- Joins the two handles of a hand-held tube cutter and also guides its release button.
- Datum: z along the shaft, from the blade's mid-plane.
- Front cheek: 6 mm bore, z = 8.4 to 10.9. The shaft must not turn in it.
- Rear cheek: 6 mm bore, outer face at z = -11. Nothing may stand more than 3 mm behind it.
- Between them: a handle hub with a 6 mm bore, and a 1.45 mm blade forked over the shaft at z = 0. The cheeks must not be clamped together, as the hub has only 0.15 mm of end play.
- Button: its stem is 3.87 mm thick at z = 12.2 and tapers 0.55° a side. It reaches z = 4 at rest and 1.8 pressed. The button's underside comes down to z = 12.4.
- Load: 780 N across the shaft. Oiled at assembly; damp sites. 100,000 a year.

Two hollows would weaken a soft pin, so this one is 42CrMo4, quenched and tempered. Cold heading forms the head and the front hollow together.

The shank is 5.96 mm for a running fit. Under the 8 mm head, a 6.1 mm knurl bites into the front cheek and stops rotation. The head is 1.3 mm high and ends 0.2 mm below the pressed button.

The front hollow is 4 mm wide, tapers with the stem and is 10.6 mm deep. The rear is tapped M4 for a low-headed screw. Between them, 4.4 mm stays solid, and the blade seats there. At the cheeks the section is a tube of about 15 mm², so the shear is 390 / 15 = 26 MPa.

The shank is 22.2 mm long and stands 0.3 mm proud of the rear cheek. The screw therefore tightens on the shaft and cannot pinch the cheeks.

The model, in CadQuery:

```python
"""Pivot shaft. Here z = 0 is its rear end; the brief's datum, the blade's mid-plane, lies at z = 11.3."""

from math import radians, tan
import cadquery as cq

BORE = 6
SHAFT_PLAY = 0.04
SHAFT_HEAD, SHAFT_HEAD_HIGH, KNURL, KNURL_LONG, SHAFT_LEAD = 8, 1.3, 6.1, 2.3, (0.8, 0.3)
GUIDE, GUIDE_DEPTH, GUIDE_LEAD, GUIDE_DRAFT = 4, 10.6, 0.4, 0.55  # the shaft's hollow, which tapers as the button's stem does
SHAFT_THREAD, SHAFT_THREAD_DEPTH, SHAFT_HOLE, SHAFT_HOLE_DEPTH = 4, 7.2, 3.3, 8.5
SHANK = 22.2  # it stands 0.3 proud, so its screw cannot pinch the cheeks

r = (BORE - SHAFT_PLAY) / 2
top = SHANK + SHAFT_HEAD_HIGH

shaft = (
    cq.Workplane("XZ")
    .polyline([
        (0, 0),
        (r - SHAFT_LEAD[1], 0),
        (r, SHAFT_LEAD[0]),
        (r, SHANK - KNURL_LONG),
        (KNURL / 2, SHANK - KNURL_LONG),
        (KNURL / 2, SHANK),
        (SHAFT_HEAD / 2, SHANK),
        (SHAFT_HEAD / 2, top),
        (0, top),
    ])
    .close()
    .revolve(360, (0, 0, 0), (0, 1, 0))
    .faces(">Z").edges().fillet(0.4)
)

guide = cq.Solid.makeCone(
    GUIDE / 2 - GUIDE_DEPTH * tan(radians(GUIDE_DRAFT)),
    GUIDE / 2,
    GUIDE_DEPTH,
    pnt=cq.Vector(0, 0, top - GUIDE_DEPTH),
)

result = (
    shaft.cut(cq.Workplane(obj=guide))
    .faces(">Z").edges(cq.selectors.RadiusNthSelector(0)).chamfer(GUIDE_LEAD)
    .faces("<Z").workplane(origin=(0, 0, 0))
    .cboreHole(SHAFT_HOLE, SHAFT_THREAD, SHAFT_THREAD_DEPTH, SHAFT_HOLE_DEPTH)
)
```
